- **Job:** carry and cool a prosthetic elbow's lift motor, and rock to press its traction disc on a roller level with the axis.
- **Datum:** motor axis; z = 0 at the front of the disc's bearing, plus toward the motor.
- **Bearing:** 32 mm outside, z 0 to 7.
- **Motor:** 36 x 13 mm, 19 W, cut off at 80 °C. Face at z 10; three M2 threads on a 10 mm radius; 4 mm shaft through to the disc.
- **Frame:** plates from 21 to 25 mm either side of the axis.
- **Pivots:** two shoulder screws through the plates, 7 mm above the axis at z 4.5. Shoulder 4 x 5 mm, thread M3 x 4; 0.15 mm of play under each head.
- **Spring:** pulls 107 N, 12° downward toward the disc, on a 3 mm pin 9 mm below the axis at z 4.5, on one side.
- **Travel stop:** a screw from below at z 11.5.
- **Room:** 48 mm high, 24 mm either way from the axis.
- **Annual need:** 300.

Motor and disc bearing share an axis, so both seats are turned in one body. 6061-T6 conducts the motor's heat and is light.

The bearing's seat and the motor's 36.05 mm bore lie either side of a 2.5 mm wall. The wall has a 10 mm hole for the shaft and three countersunk holes for the motor's screws.

The outside is 47 mm. Behind a plain band, on which the stop screw bears, come three fins 1 mm thick with 2 mm grooves. The grooves go down to 39 mm and leave 1.5 mm of wall round the motor.

Flats at 20.15 mm from the axis let the body in between the plates. They also set the play: 20.15 + 5 mm of shoulder puts the screw's head at 25.15, and the plate ends at 25.

Pivot threads and pin hole are drilled into the flats. The pin lies 16 mm below the pivots, which gives the slanting spring a lever of 15.7 mm, so it presses the disc with 107 x 15.7/7 = 240 N.

The model, in CadQuery:

```python
"""Finned cover. Cools the motor and carries the disc. It rocks on two shoulder screws, which tie the frame plates; the spring's 107 N at 16 mm press the disc on the roller with 240 N at 7.
Here z runs along the motor axis from the elbow's axis: the brief's z = 0 is SEAT_X[0], at 128.49. y is up, and the spring's pin is on the +x side."""

import math
import cadquery as cq


def polar(r, angle, centre=(0, 0)):
    return centre[0] + r * math.cos(math.radians(angle)), centre[1] + r * math.sin(math.radians(angle))


def centres(a, b):
    return a[0] * (a[1] + b[1]) / 2


CLEAR = {2: 2.4, 2.5: 2.9, 3: 3.4, 4: 4.5}
SINK = {2: 4.5, 2.5: 5.6, 3: 6.7, 4: 9}
BEARING_PRESS = 0.01
RUN = 0.05
LEAD_IN = 0.3
FRAME_Z = (21, 25)
# gears: module, teeth, shift
DRUM_GEAR, DRUM_PINION = (0.6, 54, -0.3), (0.6, 13, 0.3)
SECOND_GEAR, MID_PINION, MID_GEAR, ROLLER_PINION = (0.5, 59, -0.3), (0.5, 12, 0.3), (0.5, 54, -0.3), (0.5, 15, 0.3)
DRUM_AT = (70, -19)
SECOND_AT = polar(centres(DRUM_GEAR, DRUM_PINION), 53.5, DRUM_AT)
FIRST_AT = polar(centres(SECOND_GEAR, MID_PINION), 20, SECOND_AT)
ROLLER_AT = polar(centres(MID_GEAR, ROLLER_PINION), 5, FIRST_AT)
DISC_BEARING = (20, 32, 7)
ROLLER_D = 20
DISC_T = 2.2
DISC_X = ROLLER_AT[0] + ROLLER_D / 2 - 0.03
MOTOR, MOTOR_WALL, MOTOR_HOLES = (36, 13, 4), 2.5, [polar(10, 90 + 120 * k) for k in range(3)]
FIN_D, FIN_ROOT, FIN_FLANGE, FINS, FIN_PITCH = 47, 39, 141.5, 3, 3
PIVOT_AT = (133, ROLLER_AT[1] + 7)
PIVOT_SCREW = (4, 3, 7)
PIVOT_L, PIVOT_PLAY = 5, 0.15      # the shoulder's length, and the room under each head
SPRING_PINS = [(82, -15), (PIVOT_AT[0], PIVOT_AT[1] - 16)]
SPRING_PIN = (3, (10, 16), 2.2)

DISC_HUB = (DISC_T + 0.5, DISC_T + 0.5 + DISC_BEARING[2])
SEAT_X = [DISC_X + z for z in DISC_HUB]
MOTOR_X, FIN_END, FIN_FLAT = SEAT_X[1] + 0.5 + MOTOR_WALL, FIN_FLANGE + FINS * FIN_PITCH, FRAME_Z[1] + PIVOT_PLAY - PIVOT_L


def side_hole(body, side, y, z, d, depth):
    """A hole from the flat on the given side (-1 or 1) towards the axis."""
    flat = cq.Plane(origin=(side * FIN_FLAT, y, z), xDir=(0, 1, 0), normal=(side, 0, 0))
    return body.copyWorkplane(cq.Workplane(flat)).hole(d, depth)


# the outside: a round body with grooves between the fins, and two flats
body = cq.Workplane("XY", origin=(0, 0, SEAT_X[0])).circle(FIN_D / 2).extrude(FIN_END - SEAT_X[0])
for k in range(FINS):
    groove = (
        cq.Workplane("XY", origin=(0, 0, FIN_FLANGE + FIN_PITCH * k))
        .circle(FIN_D / 2 + 1)
        .circle(FIN_ROOT / 2)
        .extrude(FIN_PITCH - 1)
    )
    body = body.cut(groove)
body = body.intersect(
    cq.Workplane("XY", origin=(0, 0, SEAT_X[0] - 1)).rect(2 * FIN_FLAT, 60).extrude(FIN_END - SEAT_X[0] + 2)
)

# the stepped bore, with a lead-in at each open mouth
seat_r, shoulder_r, motor_r = (DISC_BEARING[1] - BEARING_PRESS) / 2, (DISC_BEARING[1] - 3) / 2, (MOTOR[0] + RUN) / 2
bore = (
    cq.Workplane("XZ")
    .polyline([
        (0, SEAT_X[0]),
        (seat_r + LEAD_IN, SEAT_X[0]),
        (seat_r, SEAT_X[0] + LEAD_IN),
        (seat_r, SEAT_X[1]),
        (shoulder_r, SEAT_X[1]),
        (shoulder_r, MOTOR_X - MOTOR_WALL),
        (5, MOTOR_X - MOTOR_WALL),
        (5, MOTOR_X),
        (motor_r, MOTOR_X),
        (motor_r, FIN_END - LEAD_IN),
        (motor_r + LEAD_IN, FIN_END),
        (0, FIN_END),
    ])
    .close()
    .revolve(360, (0, 0), (0, 1))
)
body = body.cut(bore)

# the motor's screws, sunk from the disc's side
wall = cq.Plane(origin=(0, 0, MOTOR_X - MOTOR_WALL), xDir=(-1, 0, 0), normal=(0, 0, -1))
body = (
    body.copyWorkplane(cq.Workplane(wall))
    .pushPoints([(-x, y) for x, y in MOTOR_HOLES])
    .cskHole(CLEAR[2], SINK[2], 90, depth=MOTOR_WALL)
)

# the shoulder screws' threads at their major diameter, and the spring's pin
for side in (-1, 1):
    body = side_hole(body, side, PIVOT_AT[1] - ROLLER_AT[1], PIVOT_AT[0], PIVOT_SCREW[1], 7.6)
body = side_hole(body, 1, SPRING_PINS[1][1] - ROLLER_AT[1], SPRING_PINS[1][0], SPRING_PIN[0], 9.4)

result = body
```
